A glass lid needs a carrier that hinges it to its jar and takes the clamp's pull. Datum: the jar's axis, at the height of the lid's groove; front is negative y.

- Lid: groove floor 34.7 mm in radius, under a crown of 37.5 mm. The flange below reaches 40 mm radius; its top is 1 mm under the datum at the groove and falls to 1.7 mm under it at the edge.
- Clamp: a 2 mm bar along x, centred at y = -44, z = 0 when shut, straight for 7 mm each side. It arrives over the front, pulls down with 75 N at worst, and must not slip off forward.
- Hinge: 2 mm pins along x at y = 47.4, z = -17.4, straight from x = ±2.5 to ±7.5 and then bending forward, loaded with 43 N. A fixed link stands in front of them up to y = 44.

The lid swings 210 degrees and never comes off. Damp, dishwashers; 500,000 yearly.

The lid is held by a single 2 mm hard-drawn galvanised steel wire, run from hinge eye to hinge eye on a wire former. Its ring has a 35.7 mm centre-line radius, so it lies on the groove floor beneath the crown.

At the front it becomes a square tongue, 14 mm between wire centres. The tongue dips into a saddle under the clamp bar, then rises to its tip, which stands 2.5 mm over the saddle when clamped and keeps the bar from sliding forward. Each side carries 37.5 N, 8.9 mm from where it leaves the ring: 37.5 × 8.9 / 0.785 = 425 MPa.

At the rear the arms run out over the flange, which supports them, then turn down clear of the link. Each leg ends in an eye of 2.4 mm bore. The eye wraps 225 degrees plus a short tail, leaving less than the pin's 2 mm open. An 18 degree twist leads the end past the leg.

The wire is drawn and formed in its free shape. Formed to its clamped shape, it would only touch the bar and not press the lid down. So its bends are set further: the saddle stands 1.5 mm higher than when clamped, the eyes 1.1 mm higher and 1.3 mm further back. The clamp turns the tongue down by about 14 degrees, which lowers the tip more than the saddle, so the free tip stands 2.8 mm higher.

The part in FreeCAD (millimetres):

```python
"""Lid wire, drawn in its free shape: the clamp springs it down onto the lid."""

import math
import FreeCAD as App
import Part
from FreeCAD import Vector

WIRE = 2
BEND_R = 2.2  # on the centre line: an eye is 0.4 larger than its pin
BEARING = WIRE + 0.02  # between the centres of two wires that bear on each other
EYE_SHIFT = BEND_R - BEARING  # a loaded pin lies off the centre of its eye
NECK_RING_Z = 75
PIVOT_Y = -46.5
HINGE_Y = 47.4
CRANK = 11
CRANK_Y = -44
LOOP_HEIGHT = 28.2
LID_RING_R, LID_RING_Z = 35.7, 92.4
TONGUE_X, TONGUE_RISE, TONGUE_BEND_R = 7, 3.3, 3.5  # clamped, the tip comes down to 0.5
KNEE_Y, TONGUE_TIP_Y = -37.6, -49  # the tongue leaves the ring's plane at its knees
SHOULDER_Y, SHOULDER_DROP = 40, 0.8  # the rear arms lie on the lid's flange, which keeps them stiff
ELBOW_Y, ELBOW_DROP = HINGE_Y - BEND_R, 4
EYE_WRAP, EYE_TAIL, EYE_TWIST = 225, 1.5, 18  # each hinge eye twists, so that its end passes beside the leg
PIVOT = Vector(0, PIVOT_Y, NECK_RING_Z + EYE_SHIFT)
CRANK_PIN = Vector(0, CRANK_Y, PIVOT.z - CRANK)
CATCH = CRANK_PIN + Vector(0, 0, LOOP_HEIGHT)
HINGE = Vector(0, HINGE_Y, NECK_RING_Z)
SADDLE_SPRING = Vector(0, 0.2, 1.5)  # from the clamped place to the free one: this preloads the clamp
EYE_SPRING = Vector(0, 1.3, 1.1)
UP = Vector(0, 0, 1)


def tangent_point(point, centre, radius, axis):
    """Where a straight wire from point runs onto a circle, which it then follows right-handed about axis."""
    spoke = point - centre
    cosine = radius / spoke.Length
    spoke.normalize()
    return centre + (spoke * cosine + axis.cross(spoke) * math.sqrt(1 - cosine**2)) * radius


def half_ring(radius, front_x, rear_x):
    """The corners at which a wire leaves its ring, and the ends of the arc between them."""
    reach = math.hypot(radius, BEND_R)
    front = Vector(front_x, -math.sqrt(reach**2 - front_x**2), 0)
    rear = Vector(rear_x, math.sqrt(reach**2 - rear_x**2), 0)
    centre = Vector(0, 0, 0)
    return front, tangent_point(front, centre, radius, UP), tangent_point(rear, centre, radius, UP * -1), rear


def line(start, end):
    """A straight edge."""
    return Part.LineSegment(start, end).toShape()


def arc(start, middle, end):
    """An arc through three points."""
    return Part.Arc(start, middle, end).toShape()


def tangent_arc(start, tangent, end):
    """An arc that leaves start along the unit vector tangent."""
    chord = end - start
    length = chord.Length
    chord.normalize()
    middle = start + (tangent + chord) * (length / (2 * (1 + tangent.dot(chord))))
    return arc(start, middle, end)


def fillet_polyline(points, radius):
    """The edges of a polyline in space with rounded corners."""
    edges, start = [], points[0]
    for before, corner, after in zip(points, points[1:], points[2:]):
        back, ahead = (before - corner).normalize(), (after - corner).normalize()
        half_angle = back.getAngle(ahead) / 2
        setback = radius / math.tan(half_angle)
        arc_start, arc_end = corner + back * setback, corner + ahead * setback
        arc_middle = corner + (back + ahead).normalize() * (radius / math.sin(half_angle) - radius)
        edges.append(line(start, arc_start))
        edges.append(arc(arc_start, arc_middle, arc_end))
        start = arc_end
    edges.append(line(start, points[-1]))
    return edges


def lid_wire_path():
    """The centre line of the right half, from the middle of the tongue to the end of the hinge eye."""
    front, ring_start, ring_end, rear = half_ring(LID_RING_R, TONGUE_X, TONGUE_X)
    saddle = CATCH + Vector(TONGUE_X, 0, EYE_SHIFT - LID_RING_Z) + SADDLE_SPRING
    eye = HINGE + Vector(TONGUE_X, 0, EYE_SHIFT - LID_RING_Z) + EYE_SPRING
    tip, elbow = Vector(TONGUE_X, TONGUE_TIP_Y, TONGUE_RISE), Vector(TONGUE_X, ELBOW_Y + EYE_SPRING.y, -ELBOW_DROP)
    knee, shoulder = Vector(TONGUE_X, KNEE_Y, 0), Vector(TONGUE_X, SHOULDER_Y, -SHOULDER_DROP)
    saddle_front = tangent_point(tip, saddle, BEND_R, Vector(1, 0, 0))
    saddle_rear = tangent_point(knee, saddle, BEND_R, Vector(-1, 0, 0))
    eye_start, eye_foot = eye - Vector(0, BEND_R, 0), eye - UP * BEND_R
    wrap, twist = math.radians(EYE_WRAP), math.radians(EYE_TWIST)
    eye_rise = BEND_R * (1 - math.sin(wrap))
    eye_end = eye_foot + Vector(-eye_rise * math.sin(twist), -BEND_R * math.cos(wrap), eye_rise * math.cos(twist))
    curl = tangent_arc(eye_foot, Vector(0, 1, 0), eye_end)
    return Part.Wire(
        [
            # the raised tip keeps the loop in the saddle
            *fillet_polyline([Vector(0, tip.y, tip.z), tip, saddle_front], TONGUE_BEND_R),
            arc(saddle_front, saddle - UP * BEND_R, saddle_rear),
            *fillet_polyline([saddle_rear, knee, front, ring_start], BEND_R),
            arc(ring_start, Vector(LID_RING_R, 0, 0), ring_end),
            *fillet_polyline([ring_end, rear, shoulder, elbow, eye_start], BEND_R),  # hinge leg
            tangent_arc(eye_start, UP * -1, eye_foot),  # hinge eye
            curl,
            line(eye_end, eye_end + curl.tangentAt(curl.LastParameter) * EYE_TAIL),
        ]
    )


path = lid_wire_path()

profile = Part.Wire(Part.makeCircle(WIRE / 2, Vector(0, TONGUE_TIP_Y, TONGUE_RISE), Vector(1, 0, 0)))
half_wire = path.makePipeShell([profile], True, False)

result = half_wire.fuse(half_wire.mirror(Vector(0, 0, 0), Vector(1, 0, 0)))
Part.show(result)
```
